This panel closes the top of a white bedside cabinet, 660 mm wide and 400 mm deep, and carries 300 N anywhere with at most 2 mm of sag; 6,000 are needed a year. Measured from the middle of its front edge, it rests on two 15 mm sides centred at 322.5 mm left and right, with 6 mm dowels standing 8 mm proud at 30, 140, 260 and 370 mm back, and on a rail under its rear edge whose centre is 389 mm back. A border covers the front edge, with 6 mm dowels reaching 19 mm back at 0 and 220 mm either side, 6 mm below the upper surface, and cleats under the panel send 4 mm screws 9 mm up into it at 303 mm either side, 80 and 320 mm back.

The panel is held on all four edges, so it can be thin. In 12 mm MDF a 300 N load in the middle sags it 0.0158 × 300 × 389² / 475,000 = 1.5 mm, before the supports give. MDF also takes white paint without showing grain.

Everything in the faces is drilled from below on a router, which leaves the upper surface whole. The dowel holes are 9 mm deep and leave 3 mm above them. The screw pilots are 2.8 mm across and 9.5 deep, and leave 2.5 mm.

The three front holes are bored in a jig, 20 mm deep and at mid-thickness, with 3 mm of board above and below. The outline is a plain rectangle, since the border hides the front edge.

The part in CadQuery (millimetres):

```python
"""Top."""

import cadquery as cq

WIDTH = 660
DEPTH = 400
BOARD = 15
TOP_T = 12
INNER = WIDTH / 2 - BOARD
DOWEL_D = 6
DOWEL_L = 30
DOWEL_IN_FACE = 11
DOWEL_IN_TOP = 8
EDGE_HOLE = DOWEL_L - DOWEL_IN_FACE + 1
TOP_SCREW_PILOT = 2.8
TOP_SCREW_PILOT_DEPTH = 9.5
TOP_DOWEL_Y = (30, 140, 260, 370)
HEAD_DOWEL_X = (-220, 0, 220)
EDGE_X = INNER + BOARD / 2
CLEAT = 24
CLEAT_TOP_SCREWS = (-120, 120)
CLEAT_X = INNER - CLEAT / 2
HANDS = (-1, 1)  # left, right

top = (
    cq.Workplane("XY")
    .box(WIDTH, DEPTH, TOP_T, centered=(True, False, False))
    .pushPoints([(h * EDGE_X, y) for h in HANDS for y in TOP_DOWEL_Y])
    .circle(DOWEL_D / 2)
    .cutBlind(DOWEL_IN_TOP + 1)
    .pushPoints([(h * CLEAT_X, DEPTH / 2 + y) for h in HANDS for y in CLEAT_TOP_SCREWS])
    .circle(TOP_SCREW_PILOT / 2)
    .cutBlind(TOP_SCREW_PILOT_DEPTH)
    .copyWorkplane(cq.Workplane("XZ"))
    .pushPoints([(x, TOP_T / 2) for x in HEAD_DOWEL_X])
    .circle(DOWEL_D / 2)
    .cutBlind(-EDGE_HOLE)
)

result = top
```
